The knuckle of a prosthetic finger turns on a 3 mm hardened axle. The axle is held only on one side of the knuckle, in an aluminium cheek, and this part goes between the two. Positions run along the axle from the knuckle's middle.

- Cheek: 5.5 mm bore from 0.6 to 4.5 mm.
- From -0.6 to 0.6 mm lies an open slot. A link moves there and comes within 2.2 mm of the axis.
- The finger's worm wheel runs on the axle, with its face at -0.65 mm.
- The finger's own cheek faces this part at 4.6 mm. It must find a stop for side thrust there.
- The axle slides in at assembly and can come out again.
- Worst load: a bag gives 2.8 N m on a wheel of 6 mm pitch radius, plus 112 N of direct pull, so up to 580 N, mostly at the wheel.
- 1,200 a year.

A 3 mm axle straight in aluminium would work its hole loose, because the load hangs out beyond the cheek. A hard sleeve spreads it over a 5.5 mm seat.

It is 420 stainless, turned and reamed in one chucking so that seat and bore run true, then hardened and ground.

- **Seat:** 5.515 mm, pressed into the 5.5 mm bore, with a small lead-in at its inner end.
- **Nose:** 4 mm across, it crosses the slot to -0.6 mm. It carries the axle to within 0.05 mm of the wheel, which keeps the overhang short, and at 2 mm radius it stays clear of the link.
- **Outer end:** at 4.55 mm it stands 0.05 mm proud of the cheek. The finger's side thrust therefore rubs on hard steel, with 0.05 mm of play.
- **Bore:** 3.02 mm, a sliding fit for the axle.

The part in build123d (millimetres):

```python
"""Axle sleeve. Spreads the axle's load over the block's cheek. Its nose carries the axle right up to the wheel, and its ends take the finger's side thrust."""

from build123d import *

END_PLAY = 0.05
SLIT_W = 1.2
AXLE_D = 3
AXLE_SEAT, AXLE_TIGHT, AXLE_NOSE, AXLE_BORE = 5.5, 0.015, 4, AXLE_D + 0.02  # the axle slides into a hardened sleeve
BONE_ROOT_GAP = 9.2


def turned(profile, mode=Mode.ADD):
    """Revolves (diameter, z) corners about Z."""
    with BuildSketch(Plane.XZ) as face:
        Polygon(*[(d / 2, z) for d, z in profile], align=None)
    revolve(face.sketch, Axis.Z, mode=mode)


AXLE_SLEEVE = [(AXLE_NOSE, -SLIT_W / 2), (AXLE_NOSE, SLIT_W / 2), (AXLE_SEAT - 0.2, SLIT_W / 2), (AXLE_SEAT + AXLE_TIGHT, SLIT_W / 2 + 0.1),
               (AXLE_SEAT + AXLE_TIGHT, BONE_ROOT_GAP / 2 - END_PLAY)]

with BuildPart() as sleeve:
    turned([(AXLE_BORE, AXLE_SLEEVE[0][1]), *AXLE_SLEEVE, (AXLE_BORE, AXLE_SLEEVE[-1][1])])

result = sleeve.part
```
